Long member of a robot gripper's frame; two lie side by side, 490 mm apart between centres. Positions run from mid-length.

- A plate on the robot's flange sits on top, from -215 to 215 mm, and must be removable.
- Crossbars of 60 mm square tube are welded between the two at ±185 and ±770. A 60 mm square post is welded underneath at ±770. A cap with a 25 mm hole in its middle is welded on each end.
- Each end carries 550 N downward in a hard pick.
- Everything here counts against the robot's payload: 4 kg at most for this piece.
- Dealers want spare fixing points along the top, and room to lead hoses of up to 16 mm inside.
- Wet packing hall.
- 1,000 a year.

Four kilograms over 1.6 m point to aluminium tube. A 60 x 60 x 3 mm section in 6061-T6, 1,600 mm long, weighs 2.9 kg and is as wide as the crossbars and posts, so all faces meet flush for welding.

The worst section is at the plate's outermost screw, 135 mm from the middle. There 550 N × 0.635 m = 350 N m, which gives about 33 MPa with the screw hole taken off. That is modest, as it should be near welds.

The tube is closed, so no nut can be held inside. Four holes of 11 mm in the top, at ±45 and ±135 mm, take M8 rivet nuts for the plate. Eight more of 11 mm, from ±330 to ±720, are the dealers' spare fixings.

Hoses enter through four holes of 25 mm in the inner side, at ±241 and ±625. They lie at mid-height, where bending hardly loads the wall. The piece is sawn and drilled.

Two drain holes of 8 mm go through the underside, at ±400, where bending is well below that at the plate. Without them, water that comes in by the open holes in the top could stand 14.5 mm deep, up to the lower edge of the hose holes and of the caps' holes. That is 54 × 14.5 × 1,600 mm or 1.25 kg, which would bring the piece to 4.1 kg, over its limit.

CAD program (build123d, mm):

```python
"""Frame rail. z runs along it from one end, so mid-length is at z = 800; its top looks to +y and its inner side to +x."""

import math
from collections import namedtuple
from functools import cache
from build123d import *

LEFT = (0, 1, 0)
RIGHT = (0, -1, 0)
AHEAD = (1, 0, 0)
CLEARANCE = {3: 3.4, 4: 4.5, 5: 5.5, 6: 6.6, 8: 9, 10: 11, 12: 13.5, 16: 17.5, 20: 22, 24: 25}
RIVET_NUTS = {5: (7, 12), 8: (11, 17)}  # hole, length
LEAD_IN = 1
STOCK = 3  # machining stock on castings
FRAME_LENGTH = 1600
FRAME_TUBE = (60, 60, 3)
ADAPTER_BOLTS_Y = (-135, -45, 45, 135)
HOSE_HOLE = 25
HOSE_HOLES_Y = (241, 625)


def facing(point, way, along=None):
    """A place whose z points that way."""
    way = Vector(way).normalized()
    along = Vector(along or (AHEAD if abs(way.X) < 0.9 else LEFT))
    return Plane(point, along - way * along.dot(way), way).location


def polar(radius, angle):
    return radius * math.cos(math.radians(angle)), radius * math.sin(math.radians(angle))


def rise(z):
    return Pos(0, 0, z)


def revolved(points):
    with BuildPart() as part:
        with BuildSketch(Plane.XZ):
            Polygon(*points, align=None)
        revolve(axis=Axis.Z)
    return part.part


def outline(points, radius=0):
    with BuildSketch() as sketch:
        add(Face(Wire.make_polygon(points)))
        if radius:
            fillet(sketch.vertices(), radius)
    return sketch.face()


def block(place, width, depth, z0, z1, radius=0):
    corners = [(-width / 2, -depth / 2), (width / 2, -depth / 2), (width / 2, depth / 2), (-width / 2, depth / 2)]
    return place * rise(z0) * Solid.extrude(outline(corners, radius), (0, 0, z1 - z0))


def cut(*solids):
    add(list(solids), mode=Mode.SUBTRACT)


Holes = namedtuple("Holes", "note places d depth thread thread_depth pitch reamed sink", defaults=(0, 0, 0, False, 0))
Seat = namedtuple("Seat", "note place d depth inner fit", defaults=(0, False))  # a bore with a floor from inner to d; with no depth, a faced ring
Pad = namedtuple("Pad", "note place width length depth radius", defaults=(0, 9))
Slot = namedtuple("Slot", "note place radius sweep width depth")  # curved about its place, so many degrees each side of -x


def curved_slot(radius, sweep, width):
    with BuildSketch() as sketch:
        SlotArc(Edge.make_three_point_arc(*(polar(radius, 180 + turn) for turn in (-sweep, 0, sweep))), width)
    return sketch.face()


def clearing(note, places, thread, depth):
    return Holes(note, places, CLEARANCE[thread], depth)


def removed_by(feature):
    """The metal that a machined feature takes away."""
    if isinstance(feature, Slot):
        return [feature.place * rise(-feature.depth) * Solid.extrude(curved_slot(feature.radius, feature.sweep, feature.width), (0, 0, feature.depth + 1))]
    if isinstance(feature, Pad):
        return [block(feature.place, feature.width, feature.length, -feature.depth, STOCK + 1, feature.radius)]
    r = feature.d / 2
    if isinstance(feature, Seat):
        mouth = [(r, -LEAD_IN), (r + LEAD_IN + 0.5, 0.5), (r + LEAD_IN + 0.5, STOCK + 1)] if feature.fit else [(r, STOCK + 1)]
        return [feature.place * revolved([(0, -feature.depth), (r, -feature.depth), *mouth, (0, STOCK + 1)])]
    mouth = [(r, -feature.thread_depth), (feature.thread / 2, -feature.thread_depth), (feature.thread / 2, 0.5)] if feature.thread else [(r, 0.5)]
    if feature.sink:
        mouth = [(r, r - feature.sink / 2), (feature.sink / 2 + 0.5, 0.5)]
    hole = revolved([(0, -feature.depth - 0.6 * r), (r, -feature.depth), *mouth, (0, 0.5)])
    return [place * hole for place in feature.places]


def machine(features):
    for feature in features:
        if not isinstance(feature, Holes):
            cut(*removed_by(feature))
    if holes := [solid for feature in features if isinstance(feature, Holes) for solid in removed_by(feature)]:
        cut(*holes)


def rectangle(width, length, radius=0):
    return outline([(-width / 2, -length / 2), (width / 2, -length / 2), (width / 2, length / 2), (-width / 2, length / 2)], radius)


Section = namedtuple("Section", "width height wall length holes", defaults=((),))  # without a wall it is a flat bar


def on_tube(way, *along):
    """Places on one side of a frame tube."""
    return [facing(Vector(way) * FRAME_TUBE[0] / 2 + Vector(0, 0, z), way) for z in along]


def each_way(middle, offsets):
    return [middle + side * offset for offset in offsets for side in (1, -1)]


FRAME_RAIL = Section(*FRAME_TUBE, FRAME_LENGTH, [Holes("rivet nuts", on_tube(LEFT, *(FRAME_LENGTH / 2 + y for y in ADAPTER_BOLTS_Y)), RIVET_NUTS[8][0], 5),
                                                 clearing("spare fixings", on_tube(LEFT, *each_way(FRAME_LENGTH / 2, (330, 470, 610, 720))), 10, 5),
                                                 Holes("hose ways", on_tube(AHEAD, *each_way(FRAME_LENGTH / 2, HOSE_HOLES_Y)), HOSE_HOLE, 5),
                                                 Holes("drains", on_tube(RIGHT, *each_way(FRAME_LENGTH / 2, [400])), 8, 5)])  # in the underside


def sawn(s):
    with BuildPart() as part:
        with BuildSketch():
            add(rectangle(s.width, s.height, 1.5 * s.wall))
            if s.wall:
                RectangleRounded(s.width - 2 * s.wall, s.height - 2 * s.wall, 0.5 * s.wall, mode=Mode.SUBTRACT)
        extrude(amount=s.length)
        machine(s.holes)
    return part.part


@cache
def make_frame_rail():
    return sawn(FRAME_RAIL)


result = make_frame_rail()
```
